Right half of the hollow head of a pterosaur-shaped flying toy: long crest, long beak, crisp skin detail. Datum: floor under the rotors' middle, x forward, z up, mm; the halves meet at y 0.

- Carried by a tongue from the aircraft's frame, top z 26. At x 56 it is 6.8 wide with its underside at z 18.2; at x 86 it is 4 wide with its underside at z 20.8.
- The tongue ends in a flange 6.8 wide, x 87 to 88.2.
- Meets a foam neck at x 56, 18 wide over both halves, z 15 to 32.6.
- Joined to the left half by 1.4 x 4 screws driven from this side.
- 5 N sideways at the beak's tip, near x 139, without lasting damage.
- The retail box limits the head to x 165 and z 70.
- Both halves together 5 g at most, as the mass hangs far forward.
- 100,000 a year.

Mass this far forward has to be balanced elsewhere, so the shell is polypropylene with a general wall of 0.7 mm. It bends where a brittle plastic would crack. The mould opens sideways from the joint plane, which lets ribs and wrinkles stand 0.3 mm proud.

The side load is the hard case. With grips at x = 56 and about 86, 5 N at the tip becomes 5 x 83 / 30 = 13.8 N at the front grip. The neck's end wall and a 1.2 mm cross wall are notched to fit the tongue there. The flange is trapped between that cross wall and the first screw's post, so the head can't slide off.

Two screw wells, at x = 90.6 and 124, sink the heads below the skin. Two 1.4 mm pegs near the crest and neck line up the halves where there are no screws.

The part in build123d (millimetres):

```python
"""Head right."""

import functools
import math
from itertools import accumulate
from build123d import *

ROTOR_X = 30
DRAFT, SEAT_DRAFT, FOAM_DRAFT = 1, 0.6, 2
LEAD_IN = 0.3
CLEAR_D = 1.6
BOSS_D = 3.2
WELL_D = 3.1
DECK_Z = 17
ARM_W = 4.7
NOSE_X = ROTOR_X + ARM_W / 2
HULL_Z = 11
NECK_X = 56
TONGUE_TOP = 26
FORK_X = 46
TONGUE_END = 88.2
TONGUE_FLANGE = (1.2, 6.8)
HULL = [(-11, 15.4, HULL_Z), (15.5, 15.4, HULL_Z), (NOSE_X, 11.8, HULL_Z), (FORK_X, 4.2, DECK_Z), (NECK_X, 3.4, 18.2), (64, 3, 19.2), (70, 2.5, 20.6), (TONGUE_END, 2, 20.8)]
ROUND = [(-1, 0), (-0.9, 0.41), (-0.7, 0.7), (-0.38, 0.92), (0, 1), (0.38, 0.92), (0.7, 0.7), (0.9, 0.41), (1, 0)]
FULL = [(-1, 0), (-0.95, 0.42), (-0.79, 0.77), (-0.44, 0.96), (0, 1), (0.44, 0.96), (0.79, 0.77), (0.95, 0.42), (1, 0)]
RIDGED = [(-1, 0), (-0.91, 0.32), (-0.69, 0.62), (-0.37, 0.88), (0, 1), (0.37, 0.88), (0.69, 0.62), (0.91, 0.32), (1, 0)]
HEAD_WALL = 0.7
SKULL = [(35.5, 1.9, 51.2, 55.6, 53), (42, 2.7, 48.6, 56.2, 51.4), (50, 3.3, 45, 55.4, 48.6), (58, 4, 39.6, 53.4, 44), (63, 4.5, 33, 51.4, 39),
         (67, 5, 25, 49.4, 32), (72, 5.4, 18, 46.6, 24), (80, 5.6, 16, 41.6, 20), (89, 5.6, 14.4, 35.8, 18.6), (100, 5.3, 13.6, 30.4, 17.8),
         (113, 4.8, 13.6, 26.2, 17.6), (124, 4.1, 14.4, 23.6, 18.2), (132, 3.3, 15.6, 22.6, 18.8), (139, 2.5, 17.2, 22.4, 19.8)]
HOLLOW_X = (40, 135)
NECK = [(NECK_X, 9, 15, 32.6, 21.8), (60, 7.4, 16, 33, 22), (65, 5.6, 17.2, 33, 22.4), (70, 4.2, 18.2, 31, 23), (76, 3, 20, 28, 24)]
CHEEK = [(69.5, 7.3, 16.4, 28.4, 21.4), (76, 7.2, 16, 27.6, 21.2), (80, 6.9, 17, 24.8, 20.8), (85, 6.5, 17, 22.8, 20), (90, 4.6, 17.6, 21, 19.4)]
CHEEK_HOLLOW_X = (71, 80)
BROW = [[(63, 41.6), (69.5, 44.2)], [(69.5, 44.2), (78, 39.6), (90, 33.4), (101, 28.4), (110.5, 23.2)], [(110.5, 23.2), (108.4, 21.6)],
        [(108.4, 21.6), (100, 26.4), (90, 30.2), (80, 33), (70, 36), (63, 41.6)]]
BROW_RISE = 1.4
BROW_HOLLOW = [(64.4, 41.2), (67, 38.8), (70.4, 36.7), (80.2, 33.8), (87, 32), (87, 34), (77.6, 38.9), (69.4, 43.3)]
EYE_AT, EYE_R, EYE_OUT = (82.8, 28.6), 1.7, 6.2
ORBIT = [(0, 3), (3.4, 3), (3.3, 5.4), (2.9, 5.8), (2.4, 5.8), (2, 5.3), (0, 5.3)]  # radius, and distance from the middle plane
FOSSA, FOSSA_DEPTH = [(88, 22.6), (97.6, 22.8), (96, 26), (89.4, 28)], 0.4
HEAD_SCREWS = [(90.6, 25.4, 1), (124, 18.4, 1.2)]  # x, z, floor of the well
HEAD_PEGS = [(52, 49.4), (60, 28.4)]
PEG_D = 1.4
PEG_L = 2
BULKHEAD_X, BULKHEAD_T, BULKHEAD_Z = TONGUE_END - TONGUE_FLANGE[0] - 0.05, 1.2, (18, 28.6)  # its front face
CREST_RIBS, BEAK_RIBS, BEAK_RIB_L = range(40, 89, 3), range(93, 133, 3), 3.4
RIB_W, RIB_RISE, RIB_ANGLE = 1.5, 0.3, 62
WRINKLE_W = 0.9
MOUTH = [(86, 18.4), (100, 17), (113, 16.7), (124, 17), (133, 18), (137.4, 19.2)]
FACE_WRINKLES = [[(81, 23.6), (85.4, 24.8), (86.8, 28.6)], [(67.5, 33.4), (71, 32.4), (75, 32.6)], [(68.5, 30.6), (73, 30.2), (77.5, 31)], [(71, 27.6), (75, 28.2), (78.4, 28.8)]]
NECK_WRINKLES = [[(58, 30.4), (60, 25.4), (57.6, 21.4)], [(61.4, 30), (63.4, 24.6), (59, 19.2)], [(65, 28), (66.6, 23.6), (63, 19.6)]]
ABOVE = (Align.CENTER, Align.CENTER, Align.MIN)
BELOW = (Align.CENTER, Align.CENTER, Align.MAX)


def tan(angle):
    return math.tan(math.radians(angle))


def hull_at(x):
    """Half width and underside of the hull."""
    (x0, *first), (x1, *second) = next(pair for pair in zip(HULL, HULL[1:]) if x <= pair[1][0])
    return [a + (b - a) * (x - x0) / (x1 - x0) for a, b in zip(first, second)]


def section(row, above, below):
    x, y0, y1, z0, z1, mid = row
    y, half, edges = (y0 + y1) / 2, (y1 - y0) / 2, []
    for shape, high in ((above, z1 - mid), (below, z0 - mid)):
        run = [0, *accumulate(math.dist(a, b) for a, b in zip(shape, shape[1:]))]
        lean = tan(FOAM_DRAFT) * abs(high)
        edges.append(Edge.make_spline([Vector(x, y + u * half, mid + h * high) for u, h in shape],
                                      [Vector(0, lean, high), Vector(0, lean, -high)], parameters=run, scale=False))
    return Wire(edges)


def row_at(rows, s, places=None):
    """The row at s, on curves that pass through the given rows and never overshoot them."""
    places = places or [row[0] for row in rows]
    steps = [b - a for a, b in zip(places, places[1:])]
    rates = [[(v - u) / h for u, v in zip(a, b)] for a, b, h in zip(rows, rows[1:], steps)]
    slopes = [rates[0], *([2 * p * q / (p + q) if p * q > 0 else 0 for p, q in zip(a, b)] for a, b in zip(rates, rates[1:])), rates[-1]]
    k = sum(s > place for place in places[1:-1])
    h = steps[k]
    t = (s - places[k]) / h
    return [(1 + 2 * t) * (1 - t) ** 2 * a + t * (1 - t) ** 2 * h * p + t * t * (3 - 2 * t) * b + t * t * (t - 1) * h * q
            for a, b, p, q in zip(rows[k], rows[k + 1], slopes[k], slopes[k + 1])]


def dome(row, depth):
    """Rows that round off an end over that depth."""
    x, y0, y1, z0, z1, mid = row
    y = (y0 + y1) / 2
    return [(x + depth * (1 - math.sqrt(1 - f * f)), y + (y0 - y) * f, y + (y1 - y) * f, mid + (z0 - mid) * f, mid + (z1 - mid) * f, mid)
            for f in (0.25, 0.5, 0.7, 0.87, 1)]


def centred(rows):
    return [(x, -w, w, z0, z1, mid) for x, w, z0, z1, mid in rows]


def inset(rows, wall, span=None):
    """The rows of the room inside a wall."""
    first, last = span or (rows[0][0], rows[-1][0])
    out = []
    for x in [first, *(row[0] for row in rows if first + 1 < row[0] < last - 1), last]:
        row, behind, ahead = row_at(rows, x), row_at(rows, x - 0.5), row_at(rows, x + 0.5)
        w, low, high = (wall * math.hypot(1, ahead[k] - behind[k]) for k in (1, 2, 3))
        out.append((x, row[1] - w, row[2] + low, row[3] - high, row[4]))
    return out


def body(rows, above=ROUND, below=ROUND, start=0, end=0, step=2.5, at=Plane.XY):
    """A smooth solid through rows (x, y0, y1, z0, z1, widest line), with domed ends of depth start and end."""
    rows = (dome(rows[0], start) if start else [rows[0]]) + list(rows[1:-1]) + (dome(rows[-1], -end)[::-1] if end else [rows[-1]])
    places = [0, *accumulate(math.hypot(b[0] - a[0], max(abs(v - u) for u, v in zip(a[1:5], b[1:5]))) for a, b in zip(rows, rows[1:]))]
    count = round(places[-1] / step)
    return Solid.make_loft([at * section(row_at(rows, places[-1] * k / count, places), above, below) for k in range(count + 1)])


def skull(wall=0.0):
    if wall > 0:
        return body(centred(inset(SKULL, wall, (HOLLOW_X[0] - HEAD_WALL + wall, HOLLOW_X[1] + HEAD_WALL - wall))), ROUND, FULL)
    return body(centred(inset(SKULL, wall) if wall else SKULL), ROUND, FULL, start=2, end=2, step=2)


def neck(wall=0.0, start=NECK_X, end=None):
    return body(centred(inset(NECK, wall, (start, end or NECK[-1][0] - wall))), RIDGED, step=2)


def cheek_room(wall):
    return body(centred(inset(CHEEK, wall, (CHEEK_HOLLOW_X[0] - HEAD_WALL + wall, CHEEK_HOLLOW_X[1] + HEAD_WALL - wall))), FULL, FULL, start=1.5, end=2.5, step=1.2)


def flange_plane(depth):
    """Across the neck of the right half, with its draft."""
    return Plane((NECK_X + depth, 0, 0), z_dir=(1, tan(DRAFT), 0))


def relief(outline, skin):
    """What lies behind an outline on the head's side and within a raised skin."""
    with BuildPart() as raised:
        extrude(Plane.XZ * outline, amount=NECK[0][1] + 1)
        add(skin, mode=Mode.INTERSECT)
    return raised.part


def wrinkles(paths):
    with BuildSketch() as lines:
        for path in paths:
            with BuildLine():
                Spline(*path)
            trace(line_width=WRINKLE_W)
    return lines.sketch


def brow():
    with BuildSketch() as outline:
        with BuildLine():
            for run in BROW:
                Spline(*run) if len(run) > 2 else Line(*run)
        make_face()
    return relief(outline.sketch, skull(-BROW_RISE))


def brow_room(wall):
    with BuildSketch() as outline:
        Polygon(*BROW_HOLLOW, align=None)
        if wall < HEAD_WALL:
            offset(amount=HEAD_WALL - wall, kind=Kind.INTERSECTION)
    return relief(outline.sketch, skull(wall - BROW_RISE))


@functools.cache
def head_skin():
    """The right side's outside, solid."""
    side, raised = Plane.XZ, skull(-RIB_RISE)
    with BuildSketch() as ribs:
        for x in CREST_RIBS:
            _, _, bottom, top, _ = row_at(SKULL, x)
            with Locations(Pos(x, top) * Rot(0, 0, RIB_ANGLE)):
                SlotOverall(2 * min(top - bottom - 2.5, 9.5 - (x - 62) * 0.2), RIB_W)
        for x in BEAK_RIBS:
            _, _, _, top, mid = row_at(SKULL, x)
            with Locations(Pos(x, top) * Rot(0, 0, 85)):
                SlotOverall(2 * min(top - mid - 1.5, BEAK_RIB_L), RIB_W)
    with BuildSketch() as hollow:
        Polygon(*FOSSA, align=None)
        fillet(hollow.vertices(), 1)
    with BuildSketch() as rim:
        add(hollow.sketch)
        offset(amount=WRINKLE_W)
    lines = wrinkles([MOUTH, *FACE_WRINKLES]) + rim.sketch
    with BuildPart() as fossa:
        extrude(side * hollow.sketch, amount=NECK[0][1])
        add(skull(FOSSA_DEPTH), mode=Mode.SUBTRACT)
    details = [relief(ribs.sketch, raised), relief(lines, raised), relief(wrinkles(NECK_WRINKLES), neck(-RIB_RISE)), brow()]
    with BuildPart() as head:
        add(skull())
        add(neck(0, NECK_X - 0.2).split(flange_plane(0)))
        add(body(centred(CHEEK), FULL, FULL, start=3.5, step=1.2))
        split(bisect_by=side, keep=Keep.TOP)
        for detail in details:
            add(detail)
        add(fossa.part, mode=Mode.SUBTRACT)
        with Locations(side.location * Pos(*EYE_AT)):
            add(turned(ORBIT))
            with Locations((0, 0, EYE_OUT - EYE_R)):
                Sphere(EYE_R, rotation=(0, 90, 0))
    return head.part


def tongue_seat(x, grow=0.0):
    """The notch in which a cross wall of the head grips the frame's tongue"""
    half, bottom = hull_at(x)
    with BuildPart() as notch:
        with Locations((x, 0, bottom - 0.05 - grow)):
            Box(2 * BULKHEAD_T, 2 * (half - (bottom - DECK_Z + 2) * tan(SEAT_DRAFT) + grow), TONGUE_TOP - bottom + 0.08 + 2 * grow, align=ABOVE)
    return notch.part


@functools.cache
def head_shell():
    with BuildPart() as backing:  # keeps the wall even behind the hollow in front of the eye
        with BuildSketch(Plane.XZ):
            Polygon(*FOSSA, align=None)
            offset(amount=HEAD_WALL)
        extrude(amount=NECK[0][1])
        add(skull(0.7 * HEAD_WALL), mode=Mode.INTERSECT)
        add(skull(HEAD_WALL + FOSSA_DEPTH + 0.1), mode=Mode.SUBTRACT)
    with BuildPart() as bulkhead:  # the tongue's flange lies between it and the screw's bosses
        with BuildSketch(Plane.XZ):
            with Locations((BULKHEAD_X, sum(BULKHEAD_Z) / 2)):
                Rectangle(BULKHEAD_T, BULKHEAD_Z[1] - BULKHEAD_Z[0], align=(Align.MAX, Align.CENTER))
        extrude(amount=NECK[0][1], taper=-SEAT_DRAFT)
        add(skull(0.6 * HEAD_WALL), mode=Mode.INTERSECT)
    skin, behind_brow = head_skin(), brow_room(HEAD_WALL)
    with BuildPart() as shell:
        add(skin)
        add(skull(HEAD_WALL), mode=Mode.SUBTRACT)
        add(behind_brow, mode=Mode.SUBTRACT)
        add(neck(HEAD_WALL).split(flange_plane(HEAD_WALL)), mode=Mode.SUBTRACT)
        add(cheek_room(HEAD_WALL + 0.2), mode=Mode.SUBTRACT)
        add(backing.part)
        add(bulkhead.part)
        add([tongue_seat(NECK_X), tongue_seat(BULKHEAD_X - BULKHEAD_T / 2)], mode=Mode.SUBTRACT)
    return shell.part


def head_bosses(places, diameter):
    """Posts that stand on the inside of the right half and end in its rim's plane."""
    with BuildPart() as posts:
        with Locations(*[Plane.XZ.location * Pos(x, z) for x, z in places]):
            Cone(diameter / 2, diameter / 2 + 7 * tan(DRAFT), 7, align=ABOVE)
        add(skull(0.6 * HEAD_WALL) + neck(0.6 * HEAD_WALL), mode=Mode.INTERSECT)
    return posts.part


def turned(profile):
    """A solid of revolution about z, from (radius, z) corners."""
    with BuildPart() as solid:
        with BuildSketch(Plane.XZ):
            Polygon(*profile, align=None)
        revolve(axis=Axis.Z)
    return solid.part


shell = head_shell()
wells, posts = head_bosses([(x, z) for x, z, _ in HEAD_SCREWS], WELL_D + 2 * HEAD_WALL), head_bosses(HEAD_PEGS, BOSS_D)
with BuildPart() as half:
    add(shell)
    add([wells, posts])
    for x, z, floor in HEAD_SCREWS:
        with Locations(Plane.XZ.location * Pos(x, z)):
            Cylinder(CLEAR_D / 2, floor, align=ABOVE, mode=Mode.SUBTRACT)
            with Locations((0, 0, floor)):
                Cone(WELL_D / 2, WELL_D / 2 + 6 * tan(DRAFT), 6, align=ABOVE, mode=Mode.SUBTRACT)
    with Locations(*[Plane.XZ.location * Pos(x, z) for x, z in HEAD_PEGS]):
        Cylinder(PEG_D / 2, PEG_L, align=BELOW)
    chamfer(half.edges().group_by(Axis.Y)[-1], LEAD_IN)

result = half.part
```
